Coupling oil must not get into a hand-held ultrasound transducer. Its housing is two plastic shells that meet in a flat seam, and this part seals that seam.

Seen from above, with the housing's axis as datum, the shells' outer edge is made of:
- a circle of 124 mm;
- a cable boss toward +x, an arc through half widths of 24.5 mm at x = 44, 22.6 at 76 and 16 at 97, where it ends square;
- a nose toward -x, from 44 to 78 mm out, 32 mm wide, with 14 mm corners.

The walls are 2.5 mm thick. Screw bosses inside hold the shells exactly 1.2 mm apart. Three 2.9 mm tapping screws, driven into plastic, draw them together: one in the nose and two in the cable boss. A cable gland fills a 20.2 mm hole in the boss's end, centred on the seam.

The shells are opened for repair, and should come apart without tearing the seal. Needed: 120 a year for new units.

The gap is set by the screw bosses, so the sealing pressure depends only on the sheet's thickness and hardness. A 1.5 mm sheet squeezed to 1.2 mm is compressed by 20%, however hard the fitter tightens the screws once the bosses meet.

For them to meet, the rubber must be soft. At 40 Shore A, 20% takes about 0.8 MPa; on a strip some 450 mm long and 2.2 mm wide that is 0.8 kN, half of it on the nose's one screw. At 70 Shore A it would be about three times as much, which is too much to trust to small screws in plastic. So the sheet is to be ordered in 40 Shore A.

The seam's two sides remain a weak spot. Their middles lie some 85 mm from the nearest screw, and there the rubber, which pushes with about 1.8 N on each millimetre of strip, can bow the shells apart. The gap must be measured there on the first unit, with the screws tight. If it is over 1.35 mm, the strip is compressed by less than 10%, and the shells need a screw at each side too.

Mineral and vegetable oils swell many rubbers; NBR resists them. It comes as self-adhesive sheet, and a flat outline is simply cut from it, with no mould to pay for.

The strip follows the wall. It starts 0.5 mm inside the outer edge and is 2.2 mm wide, which takes it 0.2 mm past the wall's inner face. In the boss's end it stops either side of a 20 mm opening, where the gland takes over.

The 0.5 mm keeps the strip out of sight. Rubber keeps its volume: squeezed from 1.5 to 1.2 mm, the strip widens to 2.2 x 1.5 / 1.2 = 2.75 mm, or 0.3 mm more at each edge, and ends about 0.2 mm inside the seam. If it started only 0.1 mm inside, it would stand about 0.2 mm out. It does so only behind the gland's hexagon, which is 25 mm across: there the bulge closes the seam against the gland, and is hidden by it.

Only one face has adhesive. It stays on one shell, and the other lifts off cleanly.

The model, in build123d:

```python
"""Shell gasket. It follows the wall at the seam, and ends at the gland."""

from build123d import *

PROBE_D = 124
PROBE_WALL = 2.5
SEAM_Z = 28
BOSS = [(44, 24.5), (76, 22.6), (97, 16)]
RIB = [(SEAM_Z - 1, 44, 78, 32, 14), (38, 44.5, 75, 31.5, 13), (48, 45, 70.2, 31, 10.5), (60, 45.5, 65.5, 30.4, 8), (75, 46.5, 62.4, 29.6, 6.7), (90, 47.5, 60.8, 28.8, 5.8),
       (105, 48.5, 59.5, 28, 5)]
GASKET_T = 1.5


def boss_plan(inset):
    """Half of the cable boss."""
    rows = [(x, r - inset) for x, r in BOSS]
    with BuildSketch(mode=Mode.PRIVATE) as plan:
        with BuildLine():
            ThreePointArc(*rows)
            Polyline(rows[-1], (rows[-1][0], 0), (rows[0][0], 0), rows[0])
        make_face()
    return plan.sketch


GLAND_HOLE, GLAND_FLATS = 20.2, 25

_, inner, outer, wide, corner = RIB[0]
with BuildPart() as gasket:
    with BuildSketch():
        for inset, mode in ((0.5, Mode.ADD), (PROBE_WALL + 0.2, Mode.SUBTRACT)):  # squeezed, it widens by 0.3 at each edge
            with BuildSketch(mode=mode):
                add([boss_plan(inset), boss_plan(inset).mirror(Plane.XZ)])
                split(bisect_by=Plane.YZ.offset(BOSS[-1][0] - inset), keep=Keep.BOTTOM)
                Circle(PROBE_D / 2 - inset)
                with Locations((-(inner + outer) / 2, 0)):
                    RectangleRounded(outer - inner - 2 * inset, wide - 2 * inset, corner - inset)
        with Locations((BOSS[-1][0] - 0.1, 0)):  # behind the gland's hexagon it bulges against the gland
            Rectangle(PROBE_WALL, GLAND_FLATS, align=(Align.MAX, Align.CENTER))
        with Locations((BOSS[-1][0], 0)):
            Rectangle(4 * PROBE_WALL, GLAND_HOLE - 0.2, mode=Mode.SUBTRACT)
    extrude(amount=GASKET_T)

result = gasket.part
```
